A lithium battery in a prosthetic forearm must never be pressed by the hatch or the plugs above it. This part shields it and holds it in its cradle.

Measured from the battery's middle:
- The battery is 30 x 21 x 70 mm. Foam of 28 x 68 mm lies on it and meets this part 13.5 mm up. It pushes with 7.6 N for good, or 13.3 N if the cells swell.
- At the wrist end, 35.5 mm out, the cradle's head can take a hook up to 20 mm wide and 3 mm long. At the other end a post 8 mm wide, whose top is also 13.5 mm up, has an M3 thread 39.5 mm out.
- There are 4 mm free along the battery for sliding the part in.
- The nearest plug is 4 mm above the foam's top face and mustn't be touched. Its lowest edge lies 24 mm out toward the wrist; nearer the middle the plugs stand higher.

It must bear 60 °C, and come off with one screw when the battery is changed. 50 a year.

Only 4 mm separate foam and plug, and the lid has to bow within them. At 2.4 mm thick and 30 mm wide, held 76 mm apart, it bows about 1.2 mm in the middle when a swollen pack's 13.3 N comes on, and about twice that, 2.4 mm, after months, as PETG creeps. At the plug's lowest edge, 24 mm off the middle, it bows 0.55 as much: 1.3 mm, which leaves 4 - 2.4 - 1.3 = 0.3 mm. The steady 7.6 N bends it with 3.8 x (38 - 17) = 80 N mm: 80 / 28.8 = 2.8 MPa, low enough for PETG to carry for good.

One screw is allowed, so the other end hooks. The hook is 20 mm wide and 3 mm long. Its upper side slopes at 45°, so it drops 1 mm below the lid's underside, which leaves 0.4 mm of thickness at its end.

The plate covers the whole battery and runs on over the post, where a 3.4 mm hole passes the screw. It bears on the cradle through its hook and on the post, so a push from above goes there and not into the cells. The corners are rounded to 3 mm.

It is printed solid, lying on its back with the hook upward, so that the bending runs along the layers.

The model, in build123d:

```python
"""Battery lid. It covers the whole pack and bears on the cradle alone, so that neither the hatch nor a terminal can press on the cells.
The origin is the battery's middle; y points up, to the hatch, and z to the wrist."""

from build123d import *

M3_CLEAR = 3.4
LIP = 0.3
BATTERY_W, BATTERY_T, BATTERY_L = 30, 21, 70
BAY_PLAY = 0.5
BATTERY_PAD_T = 4
PAD_SQUEEZE = 1
BAY_TOP = BATTERY_T / 2 + BATTERY_PAD_T - PAD_SQUEEZE
BAY_END = BATTERY_L / 2 + BAY_PLAY
LID_T = 2.4
HOOK_W = 20
HOOK_L = 3
HOOK_DROP = 1
POST_W = 8
LID_SCREW = Pos(0, BAY_TOP, -BAY_END - POST_W / 2) * Rot(-90, 0, 0)
PAD_R = 3


def block(xs, ys, zs, mode=Mode.ADD, at=Location()):
    with Locations(at * Pos(sum(xs) / 2, sum(ys) / 2, sum(zs) / 2)):
        Box(abs(xs[1] - xs[0]), abs(ys[1] - ys[0]), abs(zs[1] - zs[0]), mode=mode)


def hook_outline(play=0):
    low, high, reach = BAY_TOP - HOOK_DROP - play, BAY_TOP + LID_T, HOOK_L + play
    with BuildSketch(Plane.YZ) as outline:
        Polygon((low, BAY_END), (high, BAY_END), (high - reach, BAY_END + reach), (low, BAY_END + reach), align=None)
    return outline.sketch


with BuildPart() as lid:
    block((-BATTERY_W / 2, BATTERY_W / 2), (BAY_TOP, BAY_TOP + LID_T), (-BAY_END - POST_W, BAY_END - LIP))
    fillet(lid.edges().filter_by(Axis.Y), PAD_R)
    block((-HOOK_W / 2, HOOK_W / 2), (BAY_TOP, BAY_TOP + LID_T), (0, BAY_END))
    extrude(hook_outline(), amount=HOOK_W / 2, both=True)
    with Locations(LID_SCREW):
        Hole(M3_CLEAR / 2)

result = lid.part
```
